A robot's wrist joint sits on the end of a telescopic tube and holds a worm drive that pitches the hand with up to 120 N m, outdoors, in twelve robots a year. From the pitch axis (x forward, y up, z to the right, mm), the tube's bore, 44 high and 34 wide, ends at x=-69 on z=-19, with M5 holes top and bottom at x=-91 and -77; two 25 x 47 x 12 bearings for the hand's shaft lie at z=-46 to -34 and -32 to -20, and the 81 mm worm wheel, 16 wide at z=-21, is hollowed to 57 on its left. The worm runs at y=-50, z=-21 in 10 x 30 x 9 bearings at x=±24 to ±33, its gearmotor bolts on at x=-45 by two M4 at 19.5 either side, a cover closes z=4 with four M3 on 92, leads come through the tube, the gearmotor's leaves underneath at x=-58, z=-9 by a rubber seal for a 7 mm hole, and the hand turns beyond z=-48.

Wheel, worm and tube have to stay in line under 120 N m, so one block of 6061-T6 holds all three. It is milled from both sides and then bored for the worm.

Wheel and bearings would be too wide side by side. Instead the inner bearing sits in a 55 mm boss that stands inside the hollow wheel with 1 mm of clearance, which keeps the housing 50 mm wide. An 83 mm bore clears the wheel and leaves 8.5 mm of wall.

Both worm bearings share one 30 mm bore from the motor's face, closed at the front, so they are in line and need no second cap.

A tongue of 43.4 x 33.4 mm goes 31 mm into the tube. Epoxy fills the 0.3 mm a side, and four M5 threads take screws through the tube. At 120 N m the tongue is bent with under 15 MPa. A 10 mm hole along it brings in the leads.

CAD program (OpenSCAD, mm):

```openscad
/* Wrist housing. The axes are the brief's, with y up: the names UP and DOWN below mean +z and -z, to the right and left, and LEFT means +y, upward. */

$fn = 96;
eps = 0.01;

function polar(radius, angle) = [radius * cos(angle), radius * sin(angle)];
function circle_of(d, count, first = 0) = [for (k = [0:count - 1]) polar(d / 2, first + 360 * k / count)];
function on(z, points) = [for (p = points) [p[0], p[1], z]];

PITCH = [[3, 0.5], [4, 0.7], [5, 0.8]];  // coarse threads
LEAD_IN = 0.5;
K5 = 0.01;  // the interference of a bearing's seats
WRIST = [709, -28];
BEAM_Z = -19;
INNER = [50, 40];
TUBE_WALL = 3;
INNER_END = 640;
TONGUE_SCREW_X = [618, 632];
TONGUE = [INNER[0] - 2 * TUBE_WALL - 0.6, INNER[1] - 2 * TUBE_WALL - 0.6];  // 0.3 a side for the extrusion's bore
WRIST_M = 2;
WRIST_WORM_D = 24;
WRIST_Z = 38;
WRIST_WORM = (WRIST_WORM_D + WRIST_M * WRIST_Z) / 2;
WRIST_R = 50;
WRIST_FAR = -46;
WRIST_NEAR = 4;
WRIST_PLANE = -21;
WRIST_BACK = -45;
WRIST_SCREWS = circle_of(92, 4, 45);
PITCH_LEAD = [-58, -28, -9];

// Rotations that turn +z to each way
UP = [0, 0, 0];
DOWN = [180, 0, 0];
FORE = [0, 90, 0];
LEFT = [-90, 0, 0];

neck = INNER_END - WRIST[0];
bottom = -WRIST_WORM - 19;

// A round tool of steps [diameter, depth] at each point
module sink_tool(points, way, steps) {
    profile = concat(
        [[0, -eps], [steps[0][0] / 2, -eps]],
        [for (s = steps) [s[0] / 2, s[1]]],
        [[0, steps[len(steps) - 1][1]]]
    );
    for (p = points)
        translate(p) rotate(way) rotate_extrude() polygon(profile);
}

module drill(points, d, depth, way = DOWN) {
    sink_tool(points, way, [[d, 0], [d, depth]]);
}

// A bore with a lead-in
module seat(points, d, depth, way = DOWN) {
    sink_tool(points, way, [[d + 2 * LEAD_IN, 0], [d, LEAD_IN], [d, depth]]);
}

// A blind thread, with its core hole two pitches deeper
module tap(points, m, depth, way = DOWN) {
    pitch = lookup(m, PITCH);
    core = m - pitch;
    sink_tool(points, way, [[m, 0], [m, depth], [core, depth], [core, depth + 2 * pitch]]);
}

module housing_outline() {
    // the inner corners are rounded by 6.5
    offset(r = -6.5) offset(delta = 6.5) {
        circle(WRIST_R, $fn = 192);
        // neck
        hull() {
            translate([neck + 2, 29 - 2]) circle(2);
            translate([neck + 2, -28 + 2]) circle(2);
            translate([-1, -28]) square([1, 29 + 28]);
        }
        // worm's case
        hull() {
            translate([WRIST_BACK + 2, bottom + 2]) circle(2);
            translate([38 - 4, bottom + 4]) circle(4);
            translate([WRIST_BACK, -1]) square([38 - WRIST_BACK, 1]);
        }
    }
}

module tongue() {
    translate([neck - 31, 0, BEAM_Z]) hull() {
        translate([1, -TONGUE[0] / 2, -TONGUE[1] / 2])
            cube([31, TONGUE[0], TONGUE[1]]);
        translate([0, -TONGUE[0] / 2 + 1, -TONGUE[1] / 2 + 1])
            cube([2, TONGUE[0] - 2, TONGUE[1] - 2]);
    }
}

// The wheel's recess, around the hub of the bearings
module recess() {
    difference() {
        translate([0, 0, -38]) cylinder(d = 83, h = 38 + WRIST_NEAR + eps, $fn = 192);
        translate([0, 0, -39]) cylinder(d = 55, h = 39 - 20);
    }
}

module wrist_housing() {
    difference() {
        union() {
            translate([0, 0, WRIST_FAR])
                linear_extrude(WRIST_NEAR - WRIST_FAR) housing_outline();
            tongue();
        }
        // the neck steps down to the tube
        translate([neck - 1, -40, WRIST_NEAR - 3])
            cube([-WRIST_R - 9 - neck + 1, 80, 3 + eps]);
        recess();

        // 6005 bearings
        seat([[0, 0, -20]], 47 - K5, 12);
        seat([[0, 0, WRIST_FAR]], 47 - K5, 12, UP);
        drill([[0, 0, -32]], 41, 2 + eps);

        // 7200 bearings
        sink_tool([[WRIST_BACK, -WRIST_WORM, WRIST_PLANE]], FORE, [
            [30 - K5, 0], [30 - K5, 33 - WRIST_BACK],
            [24, 33 - WRIST_BACK], [24, 34.5 - WRIST_BACK]
        ]);
        tap([for (z = [-19.5, 19.5]) [WRIST_BACK, -WRIST_WORM, WRIST_PLANE + z]], 4, 9, FORE);

        drill([[neck - 31, 0, -9]], 10, 64, FORE);
        drill([PITCH_LEAD], 7, -PITCH_LEAD[1], LEFT);
        for (side = [-1, 1])
            tap([for (x = TONGUE_SCREW_X) [x - WRIST[0], side * TONGUE[0] / 2, BEAM_Z]], 5, 10, [side * 90, 0, 0]);
        tap(on(WRIST_NEAR, WRIST_SCREWS), 3, 7);
    }
}

wrist_housing();
```
